Inside a rail-mounted surge protector, a steel earth clip stays fixed to the rail while the circuit board above can shift 0.3 mm either way along x. This part joins the two. Datum: centre of the base at the rail's face, z up, in mm.
- Clip: 0.8 sheet standing at y -2.4, with an eye 2 wide (x) and 1 high, its lower edge at z 3.4. Soldered. The clip is a spring: it bows as it grips the rail, and the eye sinks a few tenths of a millimetre.
- Board: hole of 1.8 diameter at x -19.75, y 0; underside z 6, top z 7.6. Soldered, entered from below.
- Free height between the floor and the board: z 2 to 6.
- The shift must not load either solder joint noticeably.
- It carries a surge of 10 kA, 8/20 µs.
- 100,000 a year.

The joint has to carry 10 kA for microseconds yet give way by 0.3 mm. Soft copper strip does both: 0.3 mm thick, so it bends easily, and 1.6 mm wide. The pulse carries about 1,400 A²s, which warms 0.48 mm² of copper by some 30 °C.

A straight strip would pass the shift directly to the solder. Instead the strip steps up to z 5.3, runs along, drops to z 2.7 and turns up into the board. These upright runs flex when the board moves along x. The long level runs follow the eye as it sinks, with well under 1 N. The loop keeps about 0.55 mm from both floor and board. Its life under repeated shifts is still to be tested.

It's stamped: blanked flat, then given five bends with 0.5 mm inner radius, and tin plated for soldering. A side tongue reaches through the clip's eye and stands 0.3 mm beyond the sheet for the solder to wet.

CAD program (build123d, mm):

```python
"""Earth strap. Joins the earth clip to the board and follows the clip as it bows, so that its spring force stays off the solder"""

from build123d import *

CONTACT_MIDDLE = 16.3
CONTACT_T = 0.5
CONTACT_R = 1
LEAF_ROOT = 4.4
TAIL_X = LEAF_ROOT / 2 + CONTACT_R + CONTACT_T / 2
BOARD_Z = 6
PIN_L = 2.5
EARTH_Y = -2.4
EYE_Z = 3.4
STRAP_T, STRAP_W, STRAP_R, STRAP_END, STRAP_PIN = 0.3, 1.6, 0.5, EARTH_Y - 0.7, (-CONTACT_MIDDLE - TAIL_X, 0)
STRAP_Z, LOOP_X, LOOP_HIGH, LOOP_LOW = EYE_Z + STRAP_T / 2, (-6, -15), 5.3, 2.7
STRAP = [(0, STRAP_Z), (LOOP_X[0], STRAP_Z), *[(x, LOOP_HIGH) for x in LOOP_X], (LOOP_X[1], LOOP_LOW), (STRAP_PIN[0], LOOP_LOW),
         (STRAP_PIN[0], BOARD_Z + PIN_L)]  # middle line; the loop takes up the base's play across the rail


def strip(path, thickness, radius):
    """The section of bent strip, along its middle line."""
    with BuildSketch(mode=Mode.PRIVATE) as shape:
        with BuildLine():
            FilletPolyline(*path, radius=radius + thickness / 2)
        trace(line_width=thickness)
    return shape.sketch


with BuildPart() as strap:
    with BuildSketch(Plane.XZ):
        add(strip(STRAP, STRAP_T, STRAP_R))
    extrude(amount=STRAP_W / 2, both=True)
    with Locations((0, STRAP_END, EYE_Z)):
        Box(STRAP_W, STRAP_W / 2 - STRAP_END, STRAP_T, align=(Align.CENTER, Align.MIN, Align.MIN))

result = strap.part
```
